A toy's removable battery needs a tray for a lithium pouch cell of 30 by 20 by 8.5 mm and its protection board, safe in a child's hands and able to vent if the cell fails. With the tray's middle and underside as datum, the board (10 by 20.6 by 0.8 mm) is centred at x 15.6 with its underside at height 6.7, and carries on top a USB socket 7.5 mm wide that faces the rear end; the cell's tabs cross to it at height 7.5, and a lid with a locating lip of 41.5 by 20.9 mm closes the tray at height 10.5. The battery slides between guides 43.4 by 22.8 mm apart at their mouth, one of whose ends, the front, has a slot 2 mm wide and 1.1 mm deep at y 6.5 to stop wrong insertion; 100,000 are needed a year.

A lithium cell in a toy calls for a case that doesn't feed a fire, so it is moulded in flame-retardant PA6. The lid can be welded to the same material, which keeps children out.

Outside it is 43.2 by 22.6 mm at the rim, 0.1 mm clear of the guides on each side. It tapers by 0.6° toward the floor, which helps it out of the mould. It goes into the aircraft lid first, so the taper doesn't guide it in, but widens the gap at the guides' mouth from 0.1 to 0.2 mm a side as the battery slides home. Walls of 0.8 mm leave a mouth of 41.6 by 21 mm for the lid's lip.

Four ledges carry the board at the height asked for. A fence keeps the cell off the board's edge and has a gap 10 mm wide for the tabs. The rear wall is notched 7.8 mm wide for the socket.

A rib 1.4 mm wide and 1 mm proud on the front end enters the guide's slot. Five slots of 1.4 by 14 mm in the floor let gas out.

The part in build123d (millimetres):

```python
"""Battery case. Its underside, from which the brief measures heights, is at z = 3.7."""

import math
from build123d import *

DRAFT = 1
FINE_DRAFT = 0.6
LEAD_IN = 0.3
ROOT = 0.35
BOARD_T = 0.8
CASE = (43.2, 22.6)
CASE_LOW = 3.7
CASE_TOP = 14.2
CASE_WALL = 0.8
CASE_R = 1.5
CELL_VENT, CELL_VENTS = (1.4, 14), [(x, 0) for x in (-17, -13, -9, 2, 6)]
GUARD = (10, 20.6)
GUARD_X = 15.6
GUARD_LOW = 10.4
NEST = 0.15
GUARD_TOP, FENCE_X = GUARD_LOW + BOARD_T, GUARD_X - GUARD[0] / 2 - NEST - CASE_WALL / 2
FENCE_GAP = (10, 10.9, 12)  # the fence between cell and board: width and floor of the gap for the tabs, and its top
USB = (5, 7.5, 2.45)
INDEX_Y, INDEX = 6.5, (1, 1.4)


def level(z):
    return Plane.XY.offset(z)


def grown(size, by):
    return size[0] + 2 * by, size[1] + 2 * by


def slab(size, z0, z1, radius=0.0, draft=DRAFT, edge=0.0):
    """A rectangular pad or pocket, of that size at z0 and narrowing toward z1; edge: the radius of its edges at z1."""
    with BuildPart(mode=Mode.PRIVATE) as solid:
        with BuildSketch(level(z0)):
            RectangleRounded(*size[:2], radius) if radius else Rectangle(*size[:2])
        extrude(amount=abs(z1 - z0), dir=(0, 0, math.copysign(1, z1 - z0)), taper=draft)
        if edge:
            fillet(solid.edges().group_by(Axis.Z)[-1 if z1 > z0 else 0], edge)
    return solid.part


def cell_room():
    return slab(grown(CASE, -CASE_WALL), CASE_TOP, CASE_LOW + CASE_WALL, CASE_R - CASE_WALL, FINE_DRAFT, edge=ROOT)


def charge_port():
    """The notch in the case's rear wall for the USB socket."""
    return slab((2 * CASE_WALL + 1, USB[1] + 2 * NEST), GUARD_TOP - NEST, CASE_TOP + 1, draft=-3).moved(Pos(CASE[0] / 2 - CASE_WALL / 2, 0))


floor, inside = CASE_LOW + CASE_WALL, grown(CASE, -CASE_WALL)
with BuildPart() as case:
    add(slab(CASE, CASE_TOP, CASE_LOW, CASE_R, FINE_DRAFT))
    chamfer(case.edges().group_by(Axis.Z)[0], LEAD_IN)
    # The index rib lets the module in one way round only
    with Locations((-CASE[0] / 2, INDEX_Y)):
        add(slab((2 * INDEX[0], INDEX[1]), CASE_TOP, CASE_LOW + LEAD_IN + 0.2, draft=FINE_DRAFT))
    add(cell_room(), mode=Mode.SUBTRACT)
    # The protection board lies on four ledges, in a nest between three walls and the fence that keeps the cell off it
    with Locations(*[(GUARD_X + x, y * (inside[1] / 2 - 0.35)) for x in (-3, 3) for y in (-1, 1)]):
        add(slab((1, 1.4), floor, GUARD_LOW, draft=FINE_DRAFT))
    with Locations((FENCE_X, 0)):
        add(slab((CASE_WALL + 0.1, inside[1] + 0.4), floor, FENCE_GAP[2], draft=0.5))
        add(slab((2 * CASE_WALL, FENCE_GAP[0]), FENCE_GAP[1], CASE_TOP, draft=-DRAFT), mode=Mode.SUBTRACT)
    add(charge_port(), mode=Mode.SUBTRACT)
    with Locations(*CELL_VENTS):
        add(slab(CELL_VENT, floor, CASE_LOW, CELL_VENT[0] / 2 - 0.1, -DRAFT), mode=Mode.SUBTRACT)

result = case.part
```
